- Guards fingers from the warm, moving heater holder on a soldering head, and hides its leads.
- Datum: the wire's axis, and the cutter's face above; x to the right, in mm.
- Fixed to: a 6 mm upright plate, its front 20 behind the axis, edges at x −20 and 40. M3 threads in both edges, 23 behind the axis, 17 and 46 below the face.
- Inside: the holder, x −17 to 30, reaching 7 in front of the axis and 10 with its screw heads, from 53 to 26 below the face with its float. It may reach 80 °C and gives off 2 W.
- Above it: a block whose front is 13 ahead of the axis, down to 16 below the face. An air fitting, 8 mm hexagon, stands out of it at x 0, 11 below. On its right, from x 36, an air cylinder reaches 14.5 ahead of the axis and down to 9.5 below the face.
- Below it: the heater, 10 mm across, hangs out of the holder on the axis, to 107 below the face. Its nose runs at up to 550 °C.
- The cover must come off forwards.
- 200 a year.

A guard that comes off forwards and is screwed to two plate edges is a U of sheet. I use 1.2 mm 5052-H32, which takes the two bends of 3 mm inside radius without cracking. It is laser-cut and anodised.

Inside it is 60 mm wide, to fit over the plate. Its front lies 14 mm ahead of the axis, 1 mm clear of the block, 7 mm clear of the holder and 4 mm clear of its screw heads. It runs from 10.5 to 60 mm below the datum face, 1 mm under the cylinder and past the holder at both ends of its float.

The air fitting would block the way on and off. A notch 12 mm wide and 6.5 mm deep in the top edge lets the cover pass it with the tube still connected.

Top and bottom are open, and five slots of 3 × 22 mm in front of the holder let its 2 W out. They are too narrow for a finger. The open bottom is not: beside the heater a finger reaches the holder, 7 mm above the edge, and metal at 80 °C burns within a second. The heater has to hang out there, so a hot-surface sign, 15 mm high, must be added to the front above the slots before the cover is made. Four M3 screws hold the sides.

The part in OpenSCAD (millimetres):

```openscad
// Head cover.

$fn = 96;

CLEAR_3 = 3.4;  // ISO 273 medium
THIN = 1.2;
HEAD_X = [-20, 40];
HEAD_Y = [20, 26];
PURGE_Z = -11;
HEAD_COVER_SCREWS = [for (z = [-17, -46]) [(HEAD_Y[0] + HEAD_Y[1]) / 2, z]];

left = HEAD_X[0];
right = HEAD_X[1];
front = -14;
back = HEAD_Y[1] + 2;
bottom = -60;
height = 49.5;
bend = 3;  // inside radius
eps = 0.01;

// The space inside the bends, grown by the sheet's thickness for its outer face.
module bay(grow = 0) {
    offset(r = bend + grow)
        offset(delta = -bend)
            translate([left, front])
                square([right - left, back - front + 10]);
}

// Section of the bent sheet, open at the back.
module bent() {
    intersection() {
        difference() {
            bay(THIN);
            bay();
        }
        translate([left - 2 * THIN, front - 2 * THIN])
            square([right - left + 4 * THIN, back - front + 2 * THIN]);
    }
}

// A rounded opening through the front wall, centred on x, z.
module window(x, z, size, radius) {
    translate([x, front + eps, z])
        rotate([90, 0, 0])
            linear_extrude(THIN + 2 * eps)
                offset(r = radius)
                    square([size[0] - 2 * radius, size[1] - 2 * radius], center = true);
}

difference() {
    translate([0, 0, bottom])
        linear_extrude(height)
            bent();

    window(0, PURGE_Z, [12, 12], 3);  // passes the purge fitting

    // clearance holes through both side walls
    for (p = HEAD_COVER_SCREWS)
        translate([left - THIN - eps, p[0], p[1]])
            rotate([0, 90, 0])
                cylinder(d = CLEAR_3, h = right - left + 2 * THIN + 2 * eps);

    for (x = [-6, 2, 10, 18, 26])
        window(x, -42, [3, 22], 1.4);  // vents the heater's warmth
}
```
